- Keeps a nylon wheel on its metal hub. Technicians remove it to change the wheel.
- Datum: the wheel's outer face; depths run inward.
- Wheel: a recess 13.7 mm across and 1.5 mm deep, then a 12 mm bore.
- Hub: a round seat, 6.9 mm across, ends at 5.3 mm depth. Its shoulder is at 6.8 mm. An M4 thread, 8 mm deep, runs in from the seat's end.
- Nothing may stand out beyond the datum face.
- The clamping force must not pass through the nylon, which creeps.
- One hand tool; 3,000 a year.

The clamping force has to go from metal to metal, so the cap lands on the hub's end before its rim can meet the wheel. Turning from 6061-T6 bar gives the cap and hub accurate depths, but the wheel is moulded. Between the rim and the hub's collar lie 22.1 mm of nylon, which may come out 0.1 mm long and grows by about 0.7%, or 0.15 mm, in damp air. A rim as thick as the recess is deep, 1.5 mm, can thus meet the wheel 0.25 mm too soon, and the nylon then takes clamping force. The rim is therefore 1.2 mm thick, which leaves the nylon 0.3 mm of room, 0.05 mm more than it needs.

The 13.55 mm rim lies in the recess, flush with the wheel's face, and holds the wheel endwise. Behind it an 11.85 mm spigot enters the bore, with a 0.5 mm lead-in. The cap is 6.5 mm long and stops 0.3 mm short of the hub's shoulder. Its 7 mm socket, 1.2 mm deep, centres it on the seat.

A counterbore of 8.5 x 4 mm sinks the head of an M4 x 8 socket screw flush. That leaves a 1.3 mm web under the head, backed directly by the hub. At 1.2 N m the screw pulls with about 1.2 / (0.2 x 0.004) = 1,500 N. With this rim, a wheel of nominal size has 0.3 mm of end play, and one moulded slightly thin has a little more.

The part in CadQuery (millimetres):

```python
"""Hub cap. It lands on the hub's end with its rim still clear of the wheel, so the screw's preload stays in metal. The counterbore takes an ISO 4762 M4 head."""

import cadquery as cq

WHEEL_W = 25.1
ROW_PITCH = 11.5  # between the middles of the wheel's two rows of rollers
BASE_H = ROW_PITCH / 2
COVER_H = WHEEL_W / 2 - BASE_H
BORE_D, RECESS_D, RECESS_H = 12, 13.7, 1.5
FIT = 0.15  # clearance of spigots and rims in the moulded wheel
RIM_GAP = 0.3  # room under the rim for a wheel that is moulded long or swollen by damp
SPIGOT_D, RIM_D = BORE_D - FIT, RECESS_D - FIT
END_GAP = 0.3
SEAT_D = 7
SEAT_L = 1.5
EDGE = 0.3
LEAD_IN = 0.5
CAP_HOLE, CAP_BORE, CAP_BORE_H = 4.3, 8.5, 4
CAP_L, CAP_SOCKET_H = COVER_H - END_GAP, SEAT_L - END_GAP

cap = (
    cq.Workplane("XY")
    .circle(RIM_D / 2)
    .extrude(-(RECESS_H - RIM_GAP))
    .union(cq.Workplane("XY").circle(SPIGOT_D / 2).extrude(-CAP_L))
    .faces(">Z")
    .workplane()
    .cboreHole(CAP_HOLE, CAP_BORE, CAP_BORE_H)
    .faces("<Z")
    .workplane()
    .circle(SEAT_D / 2)
    .cutBlind(-CAP_SOCKET_H)
)
cap = cap.faces("<Z").edges(cq.selectors.RadiusNthSelector(-1)).chamfer(LEAD_IN)
cap = cap.faces("<Z").edges(cq.selectors.RadiusNthSelector(0)).chamfer(EDGE)
cap = cap.faces(">Z").edges().chamfer(EDGE)

result = cap
```
